Design the piece that clamps a flared PFA tube onto the nose of a chemical fitting, 20,000 a year. It slides over the 12.7 mm tube before flaring.

The datum is the nose tip, with positions measured towards the fitting. The nose's 45° bevel grows from 10.5 mm across at 0 to 14.2 mm. The flare's wall is 1.5 mm on that bevel and should be squeezed to about 1.3 mm; the flare is 17.4 mm across behind the bevel, up to 17.6 mm at its end, and ends by 13 mm. The fitting's male thread, 3/4-20 UNEF, runs from 15 to 28 mm. A hexagon face, 25.4 mm over its corners, stands at 32 mm and may serve as a stop. Keep at least 1 mm of travel for retightening, but never let the piece reach the bare nose.

It is tightened in gloves or with a spanner up to 27 mm, to 1.6 N·m, which gives up to 700 N of clamp. It stands in acid and ammonia fumes at up to 130 °C, with no metal allowed. Room is 34 mm across, reaching 15 mm ahead of the datum.

Acid and ammonia fumes at 130 °C lead to PFA, injection moulded. It creeps, which is why the travel for retightening matters.

The tube hole starts at 13.0 mm, a sliding fit. It opens into a 45° shoulder set 1.3 mm from the bevel, with radii of 1 and 4 mm so that no edge cuts the flare. The mouth's rim stops 1.4 mm short of the hexagon. Run home, it still leaves 0.31 mm between shoulder and nose.

The chamber round the flare widens to 17.63 mm, just under the thread's 17.68 mm minor diameter, so the threaded core can unscrew. The thread runs 24.6 mm deep, which keeps the barrel's wall near 5 mm.

Gloved fingers get a 29 mm barrel with 18 flutes, 0.75 mm deep. Their flanks lean to suit four side jaws. A spanner gets a 24 mm hexagon, lightened by six pockets 4 mm deep, with a web running to each corner.

The part in build123d (millimetres):

```python
"""Nut. z runs from its tube end towards the fitting; with a tube clamped, the nose tip (the brief's datum) is at z = 9.99."""

from math import radians, sqrt, tan
from build123d import *

DRAFT = 0.6  # degrees, on the bores, sleeve, nut hexagon, pockets and collar
SLOPE = tan(radians(DRAFT))
TUBE_D = 12.7
THREAD_D, THREAD_PITCH, LEAD_IN = 19.05, 1.27, 0.8
THREAD_MINOR = THREAD_D - 1.0825 * THREAD_PITCH
HOLE_D = TUBE_D + 0.3  # slides on the tube at the limits of both
SLEEVE_D, SLEEVE_PROUD = 16.3, 3.5
NUT_AF = 24
POCKET_DEPTH, POCKET_WALL, POCKET_R, WEB = 4, 1.2, 0.4, 1.2
BARREL_D, BARREL_Z = 29, 13.3
SHOULDER_ANGLE, SHOULDER_R = 15, 2
COLLAR_D, COLLAR_Z, COLLAR_END = 30.2, 37.5, 40
RIM_D, RIM_PROUD = 26, 0.6  # the stop rim round the mouth, which covers the fitting's hexagon
NUT_LENGTH = COLLAR_END + RIM_PROUD
FLUTES, FLUTE_Z, FLUTE_WIDTH, FLUTE_DEPTH, FLUTE_FLANK = 18, 17, 3, 0.75, 6
SEAT_Z = 9.5  # where the 45 degree pressing shoulder leaves the tube hole
SEAT_R = HOLE_D / 2 + SEAT_Z * SLOPE
SEAT_EDGE_R, SEAT_BLEND_R = 1, 4  # the shoulder follows both bends of the flare, and no edge meets the tube
CHAMBER_D = THREAD_MINOR - 0.05  # at its wide end: it clears the flare, and its core passes the thread's crests
NUT_THREAD_Z = 16  # the thread runs on past the fitting's, which evens out the wall


def nut_bore():
    """The room in the nut: tube hole, pressing shoulder, flare chamber, thread and lead-in."""
    thread_r, chamber_end = THREAD_D / 2, NUT_THREAD_Z - LEAD_IN
    chamber_r = CHAMBER_D / 2 - (chamber_end - SEAT_Z) * SLOPE
    chamber_z = SEAT_Z + chamber_r - SEAT_R
    with BuildPart() as bore:
        with BuildSketch(Plane.XZ) as outline:
            Polygon((0, 0), (HOLE_D / 2, 0), (SEAT_R, SEAT_Z), (chamber_r, chamber_z),
                    (CHAMBER_D / 2, chamber_end), (thread_r, NUT_THREAD_Z),
                    (thread_r, NUT_LENGTH - LEAD_IN), (thread_r + LEAD_IN, NUT_LENGTH), (0, NUT_LENGTH), align=None)
            fillet(outline.vertices().sort_by_distance((SEAT_R, SEAT_Z))[0], SEAT_EDGE_R)
            fillet(outline.vertices().sort_by_distance((chamber_r, chamber_z))[0], SEAT_BLEND_R)
        revolve()
    return bore.part


barrel_r, collar_r, sleeve_root_r = BARREL_D / 2, COLLAR_D / 2, SLEEVE_D / 2 + SLEEVE_PROUD * SLOPE
with BuildPart() as nut:
    # Barrel with its rounded shoulder, the collar and the stop rim
    with BuildSketch(Plane.XZ) as outline:
        Polygon((0, BARREL_Z - barrel_r * tan(radians(SHOULDER_ANGLE))), (barrel_r, BARREL_Z), (barrel_r, COLLAR_Z),
                (collar_r, COLLAR_Z), (collar_r - (COLLAR_END - COLLAR_Z) * SLOPE, COLLAR_END),
                (RIM_D / 2 + RIM_PROUD, COLLAR_END), (RIM_D / 2, NUT_LENGTH), (0, NUT_LENGTH), align=None)
        fillet(outline.vertices().sort_by_distance((barrel_r, BARREL_Z))[0], SHOULDER_R)
    revolve()

    # Grip flutes; a flank that faces away from its mould jaw leans along the jaw's draw
    edge_r = sqrt(barrel_r ** 2 - (FLUTE_WIDTH / 2) ** 2)
    with BuildSketch(Plane.XY.offset(FLUTE_Z)):
        for angle in range(0, 360, 360 // FLUTES):
            off_jaw = (angle + 45) % 90 - 45
            lean = {side: tan(radians(max(FLUTE_FLANK, DRAFT - side * off_jaw))) for side in (-1, 1)}
            Polygon(*[(edge_r + out, side * (FLUTE_WIDTH / 2 + out * lean[side]))
                      for side, out in ((-1, -1), (-1, 1), (1, 1), (1, -1))], align=None, rotation=angle)
        Circle(barrel_r - FLUTE_DEPTH, mode=Mode.SUBTRACT)
    extrude(amount=COLLAR_Z - FLUTE_Z, mode=Mode.SUBTRACT)

    # Wrench hexagon
    hex_root = BARREL_Z + SHOULDER_R
    with BuildSketch(Plane.XY.offset(hex_root)):
        RegularPolygon(NUT_AF / 2, 6, major_radius=False)
    extrude(amount=SLEEVE_PROUD - hex_root, taper=DRAFT)

    # Six pockets, with a web to each corner
    with BuildSketch(Plane.XY.offset(SLEEVE_PROUD)):
        RegularPolygon(NUT_AF / 2 - POCKET_WALL, 6, major_radius=False)
        Circle(sleeve_root_r, mode=Mode.SUBTRACT)
        with PolarLocations(0, 3):
            Rectangle(BARREL_D, WEB, mode=Mode.SUBTRACT)
    extrude(amount=POCKET_DEPTH, taper=DRAFT, mode=Mode.SUBTRACT)
    fillet(nut.edges().filter_by_position(Axis.Z, SLEEVE_PROUD, SLEEVE_PROUD + POCKET_DEPTH, (False, False)), POCKET_R)

    # Sleeve that guides the tube
    Cone(SLEEVE_D / 2, sleeve_root_r, SLEEVE_PROUD, align=(Align.CENTER, Align.CENTER, Align.MIN))

    add(nut_bore(), mode=Mode.SUBTRACT)

result = nut.part
```
